- Cushions the small of the back against a stiff waist belt with a metal frame behind it.
- Datum: the middle of the belt's back, at its lower edge.
- The belt's inner face is flat for 56 mm to each side, then bends forward on a radius of 87 mm through 90 degrees. It is 54 mm high.
- Two screws with 10 mm washers stand on that face, 40 mm each side of the middle and 44 mm up.
- The screws must stay reachable with the pad in place.
- The wearer leans back on it for hours, in coveralls.
- Sweat and damp.
- One for every belt: 20 yearly.

What presses on the back is the belt's flat and the start of its bends, so the pad follows both: flat for 56 mm each side, then round through 70 of the 90 degrees. It stops short of the sides.

I cut it from 10 mm foam sheet, about 310 mm long, and shape it over a warm form to an outer radius of 87 mm. It then meets the belt's curve without stress in the glue and without folds on the inside.

It is 36 mm high and starts level with the belt's lower edge. Its top therefore ends 3 mm below the washers, and a key reaches the screws without peeling the pad off. This also avoids holes, whose edges would be felt through a coverall.

The model, in OpenSCAD:

```openscad
// Lumbar pad. Heights count from the hip's flexion axis, 94 below the belt's lower edge; y runs from the belt's inner face toward the wearer.

$fn = 360;

PELVIS_Z = 113;                     // underside of the pelvis, above the hip's flexion axis
PELVIS_T = 16;
BRIDGE_Z = PELVIS_Z + PELVIS_T;
BRIDGE_T = 18;
BELT_T = 3;
BELT_Z = [94, 148];
PAD_T = 10;
PAD_PATH = [56, [74 + BELT_T, 70]]; // half the flat, then the bend's inner radius and angle

BELT_SCREW_Z = BRIDGE_Z + BRIDGE_T / 2;

// The section of a bent sheet. Its outer face lies along x, and it bends toward y at both ends.
module sheet_section(path, t) {
    flat = path[0];
    r = path[1][0];
    angle = path[1][1];
    n = ceil($fn * angle / 360);

    function bend(radius, i) =
        [flat + radius * sin(angle * i / n), r + t - radius * cos(angle * i / n)];

    half = concat(
        [for (i = [0:n]) bend(r + t, i)],
        [for (i = [n:-1:0]) bend(r, i)]
    );
    polygon(concat(
        half,
        [for (i = [len(half) - 1:-1:0]) [-half[i][0], half[i][1]]]
    ));
}

module pad(z0, z1) {
    translate([0, 0, z0])
        linear_extrude(height = z1 - z0)
            children();
}

pad(BELT_Z[0], BELT_SCREW_Z - 8)
    sheet_section(PAD_PATH, PAD_T);
```
